A robot car's wheel has to be joined to its gearmotor so that pupils can take it off with a hex key and put it on another shaft. Take the wheel's inner face as datum. The wheel offers a flat face 30 mm across, a 12 mm bore that starts 0.1 mm inside it, and three M3 bolts on a 22 mm circle whose 5.5 x 3 mm heads lie on the motor side. The shaft is 4 mm across, 3.5 mm over its flat, and reaches from a retaining ring 12 mm away up to the datum. Two motor screw heads, 5.5 mm across and 11.5 mm from the axis, come within 10 mm of the datum. Torque is 0.1 N m running and 0.4 N m stalled, and the wheel bears up to 22 N, 15 mm beyond the datum. We use 8,000 a year.

Stalled, the shaft's edge sees 0.4 N m / 2 mm = 200 N, too much to trust to friction. So an M3 set screw bears on the flat, and a second one opposite steadies the hub. Both are loosened with one hex key.

The part is turned from 6061 bar. The hub is 12 mm across and 9 mm long, which with the 3 mm flange uses the full 12 mm of shaft. Its 4 mm wall gives the set screws a full thread. It also passes 2.2 mm inside the wheel bolts' heads and 2.7 mm inside the motor's screw heads.

The flange matches the wheel's 30 mm face and has three 3.4 mm holes. A pilot, 11.95 mm across and 3 mm long, centres the wheel in its bore. Pilot, flange face and shaft bore are cut in one chucking, so the wheel runs true to the shaft; the bolts only clamp.

The model, in CadQuery:

```python
"""Coupling. The flange's face toward the wheel lies on z = 0, the hub below it."""

import cadquery as cq

M3_CLEAR = 3.4
SHAFT_D = 4
CORE_D = 30
CORE_BORE = 12
BOLTS = 3
BOLT_CIRCLE = 22
HUB_D, HUB_L, HUB_FLANGE_T = 12, 9, 3
PILOT_D, PILOT_L = CORE_BORE - 0.05, 3
GRUB_Z = -HUB_FLANGE_T - HUB_L / 2
GRUB_ANGLES = (120, 300)
LEAD_IN = 0.3

coupling = (
    cq.Workplane("XY")
    .circle(CORE_D / 2)
    .extrude(-HUB_FLANGE_T)
    .faces("<Z").workplane()
    .circle(HUB_D / 2)
    .extrude(HUB_L)
    .faces(">Z").workplane()
    .circle(PILOT_D / 2)
    .extrude(PILOT_L)
    .faces(">Z").workplane()
    .hole(SHAFT_D)
)
coupling = coupling.faces("<Z or >Z").edges().chamfer(LEAD_IN)
coupling = coupling.edges(cq.selectors.RadiusNthSelector(-1)).chamfer(LEAD_IN)
coupling = (
    coupling.faces(">Z").workplane()
    .polarArray(BOLT_CIRCLE / 2, 0, 360, BOLTS)
    .hole(M3_CLEAR)
)

grub = cq.Workplane("YZ", origin=(0, 0, GRUB_Z)).circle(1.5).extrude(HUB_D)  # M3
for a in GRUB_ANGLES:
    coupling = coupling.cut(grub.rotate((0, 0, 0), (0, 0, 1), a))

result = coupling
```
